A drive wheel's aluminium web is clamped to a steel hub by six M6 cap screws. This part lies between the screw heads and the web.

- Screws: six on a 50 mm circle; heads 10 mm across.
- Web: 6 mm thick, flat, with 6.6 mm holes. Larger lightening holes begin 42 mm from the centre.
- Hub: a flange 66 mm across behind the web. Its 32 mm centring spigot stands 1 mm out of the web's face.
- The joint passes up to 40 N m, in both directions, and must not settle, since the wheel is rarely retightened.
- Floor dust and some damp.
- 600 a year.

The risk is the aluminium creeping under the screw heads. An M6 screw tightened to about 9 kN presses on only 44 mm² under its head, which is some 200 MPa. One common steel ring, 4 mm thick, spreads each force at about 30° to the screw's axis, to a circle 14.6 mm across. Less the hole that is about 134 mm², or some 67 MPa, a third of the pressure under bare heads. The average over the ring's whole 2,360 mm² is 23 MPa.

It is 66 mm across, like the flange behind the web, so the web is squeezed between equal faces. That also keeps it clear of the lightening holes. The 33 mm bore passes over the protruding spigot. At 4 mm it is too thin to press evenly between screws 25 mm apart, so the web bears mainly round each screw.

The six holes are 6.6 mm, as in the web, because friction carries the torque and the spigot does the centring. A flat ring like this is laser-cut from S235 sheet, tumbled to remove burrs that would hold the faces apart, and zinc plated against damp.

The part in build123d (millimetres):

```python
"""Wheel ring."""

import math
from build123d import *

CLEAR = {3: 3.4, 4: 4.5, 5: 5.5, 6: 6.6, 8: 9, 10: 11, 12: 13.5}  # ISO 273 medium
HUB_FLANGE_D = 66
HUB_PILOT = 32
RING_T = 4
WHEEL_PCD = 50
WHEEL_SCREWS = 6
X, Y, Z = Vector(1, 0, 0), Vector(0, 1, 0), Vector(0, 0, 1)
CUT = Mode.SUBTRACT
ON_FLOOR = (Align.CENTER, Align.CENTER, Align.MIN)


def polar(radius, angle):
    return radius * math.cos(math.radians(angle)), radius * math.sin(math.radians(angle))


def bolt_circle(diameter, count, start=0):
    return [polar(diameter / 2, start + k * 360 / count) for k in range(count)]


def facing(point, way, across=None):
    """A place whose z axis points along way."""
    way = Vector(way)
    across = across or (Y if abs(way.normalized().X) > 0.9 else X)
    return Plane(origin=point, z_dir=way, x_dir=way.cross(Vector(across)).cross(way)).location


def rod(diameter, start, way, length, mode=Mode.ADD):
    with Locations(facing(start, way)):
        Cylinder(diameter / 2, length, align=ON_FLOOR, mode=mode)


def disc(diameter, z0, z1, mode=Mode.ADD):
    rod(diameter, (0, 0, z0), Z, z1 - z0, mode)


def holes(diameter, points, way, depth):
    with Locations(*[facing(point, way) for point in points]):
        Cylinder(diameter / 2, depth, align=ON_FLOOR, mode=CUT)


def make_ring(bore, outside, length):
    with BuildPart() as ring:
        disc(outside, 0, length)
        disc(bore, 0, length, CUT)
    return ring.part


with BuildPart() as ring:
    add(make_ring(HUB_PILOT + 1, HUB_FLANGE_D, RING_T))
    holes(CLEAR[6], bolt_circle(WHEEL_PCD, WHEEL_SCREWS), Z, RING_T)

result = ring.part
```
